Each leg of a toy robot is made of two shells that meet on the leg's middle plane, and a red knee piece fills a window in the front. With the middle of the window's lower edge as datum, its half outline runs through (0, 22.3), (8.5, 22), (13.3, 14), (10.6, 6), (5.7, 0.3) and (0, 0) mm, mirrored on the other side. Behind the window the shells form two slots, 7.2 mm wide and 1.7 mm deep from front to back: one from 21.3 to 26.2 mm up, the other from 3 mm below the datum to 1.1 mm above it. On the middle plane the leg's front lies ahead of the slots' back by about 5.5 mm at the window's lower edge and 13 mm at its upper edge. The knee hits the floor when the toy, up to 650 g, falls forward, and nothing may come loose. With two in each toy, 200,000 are needed a year.

The shells close from both sides, so they can trap the piece and it needs neither screw nor glue. Two flat tabs on its back, 6.8 mm wide and 1.4 mm thick, lie in the slots. They reach past the window's edge by about 3 mm at top and bottom, so a pull from the front can't draw it out.

The body is a faceted shield shape that follows the window with 0.08 to 0.17 mm of clearance at the back and, as its sides taper, up to about 0.4 mm at the front, close enough to look fitted yet loose enough to drop in during assembly. It stands up to 13.4 mm forward of its back face. Solid, that would sink at the surface, so it is hollowed from behind to a 1.4 mm wall.

It is moulded in ABS coloured red, which survives knocks and shows no white scratches as paint would. All sides of the body taper toward the front, and the tabs lie at the rim with straight edges only 1.4 mm high, so a plain two-part mould is enough.

The part in build123d (millimetres):

```python
"""Knee cap. X runs across, Y up and Z forward; the middle of the window's lower edge lies at Y = 82.5, the slots' back at Z = 7.85."""

import math
from functools import cache
from build123d import *

DRAFT = 1.0
KNEE_WINDOW, KNEE_BACK = [(0, 104.8), (8.5, 104.5), (13.3, 96.5), (10.6, 88.5), (5.7, 82.8), (0, 82.5)], 8
KNEE_CAP = [(0, 104.4, 21.4), (5.3, 104.2, 20.1), (8.2, 104.2, 18), (0, 95, 20.1), (6.5, 95.5, 18.2), (10.3, 96.3, 15.6), (13, 96.5, 12.3), (0, 88.5, 17.7), (6, 88.7, 15.6), (10.3, 88.7, 11.8), (0, 82.9, 14.6), (5.5, 83.1, 13.3)]
KNEE_TABS = [(104, 108), (79.6, 83.5)]


def tan(degrees):
    return math.tan(math.radians(degrees))


def flipped(points):
    return [(-x, *rest) for x, *rest in reversed(points)]


def both(points):
    """A half outline completed by its mirror image."""
    return list(points) + [p for p in flipped(points) if p[0]]


def box(x0, x1, y0, y1):
    return [(x0, y0), (x1, y0), (x1, y1), (x0, y1)]


def grown(outline, by):
    """The polygon with every side moved outward."""
    sides = [Vector(b) - Vector(a) for a, b in zip(outline, outline[1:] + outline[:1])]
    turn = math.copysign(1, sum(Vector(p).cross(s).Z for p, s in zip(outline, sides)))
    normals = [Vector(s.Y, -s.X).normalized() * turn for s in sides]
    return [tuple(Vector(p) + (m + n) * (by / (1 + m.dot(n))))[:2] for p, m, n in zip(outline, normals[-1:] + normals, normals)]


def prism(outline, z0, z1, draft=DRAFT, on=Plane.XY):
    """The outline at z0, drawn to z1 and narrowing by the draft."""
    near, far = ([(*p, z) for p in ring] for ring, z in ((outline, z0), (grown(outline, -abs(z1 - z0) * tan(draft)), z1)))
    walls = [[near[k - 1], near[k], far[k], far[k - 1]] for k in range(len(near))]
    return on * Solid(Shell([Face(Wire.make_polygon(corners)) for corners in (near, far, *walls)]))


def facets(corners, inset=0.0):
    """The faceted body round these corners. With an inset, the room inside it, which is open at the back."""
    with BuildPart() as body:
        ConvexPolyhedron(corners)
    if not inset:
        return body.solid()
    planes = [Plane(f.center(), z_dir=f.normal_at()).offset(1 if f.normal_at().Z < -0.9999 else -inset) for f in body.faces()]
    faces = []
    for plane in planes:
        ring = [plane.from_local_coords(p) for p in box(-500, 500, -500, 500)]
        for other in planes:
            heights = [(p - other.origin).dot(other.z_dir) * (other is not plane) for p in ring]
            steps = zip(ring, ring[1:] + ring[:1], heights, heights[1:] + heights[:1])
            ring = [p for a, b, g, h in steps for p in [a] * (g <= 1e-7) + ([a + (b - a) * (g / (g - h))] if min(g, h) < -1e-7 < 1e-7 < max(g, h) else [])]
        if len(ring) > 2:
            faces.append(Face(Wire.make_polygon(ring)))
    return Solid(Shell(faces))


def knee_cap_form(inset=0.0):
    rim = [(x - 0.12 * (x > 0), y + 0.12 * (1 if y < 95 else -1), 0) for x, y in KNEE_WINDOW]
    return Pos(0, 0, KNEE_BACK) * facets(both(rim + [(x, y, z - KNEE_BACK) for x, y, z in KNEE_CAP]), inset)


@cache
def make_knee_cap():
    with BuildPart() as cap:
        add([knee_cap_form(), *(prism(box(-3.4, 3.4, z0, z1), KNEE_BACK, KNEE_BACK + 1.4, 0) for z0, z1 in KNEE_TABS)])
        add(knee_cap_form(1.4), mode=Mode.SUBTRACT)
    return cap.part


result = make_knee_cap()
```
